A window on top of a valve actuator lets people see the position indicator and keeps water out. Measurements start at the cover's flat top and the indicator's axis.

- A black cup stands inside the window and moves with it when the cover is serviced. It is 26.8 mm across at its foot, tapers 4° a side and is 13.4 high, and it needs 0.6 mm free above for its gate stub.
- The cover has four M3 threads on a 28 mm square, and a groove 2.5 wide and 1.4 deep on a 29.8 mm circle with a 1.8 mm O-ring.
- A 60 mm handwheel turns about x = -17.5, y = 46. Its underside is 3.0 mm above the cover, with the outer edge rounded at 1.2 mm.
- IP67, -5 to 45 °C, knocks from tools and hands.
- 5,000 a year.

Visibility and knocks point to clear polycarbonate, injection moulded. The window is a cap 30 mm across at the foot and 15.5 mm high. Inside and outside both taper 4°, so the wall stays 1.5 mm, fills evenly and leaves the mould easily. The inside is 27 mm across and 14 mm high, which gives the cup 0.1 mm a side for glue and 0.6 mm above.

The foot is a flat ring from 13.5 to 16.9 mm radius. It covers the whole O-ring groove and squeezes the cord by 0.4 mm, or 22 per cent. Four ears take the screws outside the seal, so their holes are no leak path.

One ear reaches under the handwheel. The flange is therefore only 2.6 mm high, 0.4 mm below the wheel, and the screw heads sit in recesses 1.1 mm deep. On top of the flange, the head nearest the wheel would rub on its edge.

The part in CadQuery (millimetres):

```python
"""Dome."""

from math import sqrt
import cadquery as cq

CLEAR = {3: 3.4, 4: 4.5, 6: 6.6}
DOME_R, DOME_H, DOME_WALL, DOME_FLANGE, DOME_DRAFT, DOME_SEAL_R, DOME_PITCH = 15, 15.5, 1.5, 2.6, 4, 14.9, 28
DOME_SCREWS = [(x * DOME_PITCH / 2, y * DOME_PITCH / 2) for x in (-1, 1) for y in (-1, 1)]

flange = cq.Workplane("XY").circle(DOME_SEAL_R + 2).extrude(DOME_FLANGE, taper=2)
for angle in (45, -45):
    arm = (
        cq.Workplane("XY")
        .slot2D(DOME_PITCH * sqrt(2) + 8.6, 8.6, angle)
        .extrude(DOME_FLANGE, taper=2)
    )
    flange = flange.union(arm)

cavity = (
    cq.Workplane("XY")
    .circle(DOME_R - DOME_WALL)
    .extrude(DOME_H - DOME_WALL, taper=DOME_DRAFT)
    .faces(">Z").edges().fillet(0.4)
)
screw_holes = cq.Workplane("XY").pushPoints(DOME_SCREWS).circle(CLEAR[3] / 2).extrude(DOME_WALL)
head_recesses = (
    cq.Workplane("XY", origin=(0, 0, DOME_WALL))
    .pushPoints(DOME_SCREWS)
    .circle(6 / 2)
    .extrude(DOME_FLANGE - DOME_WALL, taper=-2)
)

result = (
    cq.Workplane("XY")
    .circle(DOME_R)
    .extrude(DOME_H, taper=DOME_DRAFT)
    .faces(">Z").edges().fillet(1.8)
    .union(flange)
    .cut(cavity)
    .cut(screw_holes)
    .cut(head_recesses)
)
```
